A screw moves the wire drum's carriage of a wire EDM to and fro. It turns in the carriage, and its nut is fixed to the base.

Datum: the inner end face of the screw's bush; distances are positive toward the nut.

1. The bush has a 14 mm bore and reaches from 0 back to -27.95 mm. Both its end faces can take thrust.
2. A gear drives the screw from just behind the bush. It is 14 mm wide, with a 12 mm bore and a keyway for a 4 x 4 x 12 mm key.
3. The bronze nut is threaded Tr16 x 2. Over the whole stroke it covers places from 74 to 310 mm.
4. A wall comes as near as 350 mm.
5. The carriage needs up to 100 N either way, at 175 rpm, reversing about twice a minute. End play stays within 0.2 mm.
6. The nut is greased; the bush is oil-filled.
7. 50 a year.

One bush carries the screw, and the nut steadies the rest, so I turn everything in one piece from C45, which runs well in bronze.

A collar, 20 mm in diameter and 6 mm long, bears on the bush's inner face. The gear bears on the outer face. Together they hold the carriage both ways with 0.1 mm of end play. At 100 N the collar's ring of 160 mm² carries 0.6 MPa.

The journal is 13.95 mm, for 0.05 mm of running play. Behind it the gear's seat is 12.03 mm, a press fit, with a key seat 2.5 mm deep and a groove for a retaining ring. The diameters fall from the collar toward the gear, so bush and gear slide on from that end.

The thread ends at 321 mm. The nut never runs off it, with 11 mm to spare, and the wall stays 29 mm away.

The model, in build123d:

```python
"""Traverse screw, Tr16 x 2. It lies along x, with the bush's inner end face at x = -112 and the nut toward +x."""

from build123d import *

RUN = 0.05
TIGHT = 0.03
GEAR_W = 14
SECOND_PAIR_Y = -154
GEAR_WALL_Y = -137
GEAR_BORE = 12
TRAVERSE_D = 16
TRAVERSE_L = 315
TRAVERSE_BUSH = (14, 20, 26)
TRAVERSE_BUSH_L = 25
KEY_W = 4
KEY_L = 12
KEY_SEAT = 2.5
CIRCLIP_GROOVE = (11.5, 1.1)
CUT = Mode.SUBTRACT
RIGHT = (1, 0, 0)
BACK = (0, 1, 0)
UP = (0, 0, 1)
ACROSS = {"x": (Plane.YZ, RIGHT), "y": (Plane.XZ, BACK), "z": (Plane.XY, UP)}


def wide(size, middle=0):
    return middle - size / 2, middle + size / 2


def outline(points):
    """A closed sketch; a third number rounds that corner."""
    with BuildSketch() as sketch:
        Polygon(*[p[:2] for p in points], align=None)
        for radius in sorted({p[2] for p in points if len(p) > 2}):
            fillet([sketch.vertices().sort_by_distance((*p[:2], 0))[0] for p in points if p[2:] == (radius,)], radius)
    return sketch.sketch


def push(axis, sketch, span, mode=Mode.ADD):
    """Extrudes a sketch over a span of an axis. Its coordinates are y, z across x; x, z across y; x, y across z."""
    plane, way = ACROSS[axis]
    extrude(Pos(Vector(way) * min(span)) * (plane * sketch), abs(span[1] - span[0]), dir=way, mode=mode)


def turned(axis, profile, mode=Mode.ADD):
    """Revolves a profile of (radius, place along the axis) points."""
    plane, about = {"x": (Plane.YX, Axis.X), "y": (Plane.XY, Axis.Y), "z": (Plane.XZ, Axis.Z)}[axis]
    revolve(plane * outline(profile), about, mode=mode)


def stepped(axis, start, steps, lead_in=0.5):
    """A shaft of (diameter, end) steps, with both ends chamfered."""
    profile = []
    for diameter, end in steps:
        profile += [(diameter / 2, start), (diameter / 2, end)]
        start = end
    (r0, first), *middle, (r1, last) = profile
    turned(axis, [(0, first), (r0 - lead_in, first), (r0, first + lead_in), *middle, (r1, last - lead_in), (r1 - lead_in, last), (0, last)])


def key_shape(middle, mode=Mode.ADD):
    """A parallel key as it lies in a keyed shaft 12."""
    with BuildSketch() as sketch:
        with Locations((middle, 0)):
            SlotOverall(KEY_L, KEY_W)
    push("y", sketch.sketch, wide(KEY_W, (GEAR_BORE + KEY_W) / 2 - KEY_SEAT), mode)


def circlip_groove(face):
    """Before a gear's face"""
    root, width = CIRCLIP_GROOVE[0] / 2, CIRCLIP_GROOVE[1]
    revolve(outline([(face - width, root), (face, root), (face, GEAR_BORE), (face - width, GEAR_BORE)]), Axis.X, mode=CUT)


shoulder = GEAR_WALL_Y + TRAVERSE_BUSH_L + RUN
with BuildPart() as part:
    stepped("x", SECOND_PAIR_Y - 3, [(GEAR_BORE + TIGHT, SECOND_PAIR_Y + GEAR_W), (TRAVERSE_BUSH[0] - RUN, shoulder), (20, shoulder + 6),
                                     (TRAVERSE_D, shoulder + 6 + TRAVERSE_L)])
    key_shape(SECOND_PAIR_Y + GEAR_W / 2, CUT)
    circlip_groove(SECOND_PAIR_Y)

result = part.part
```
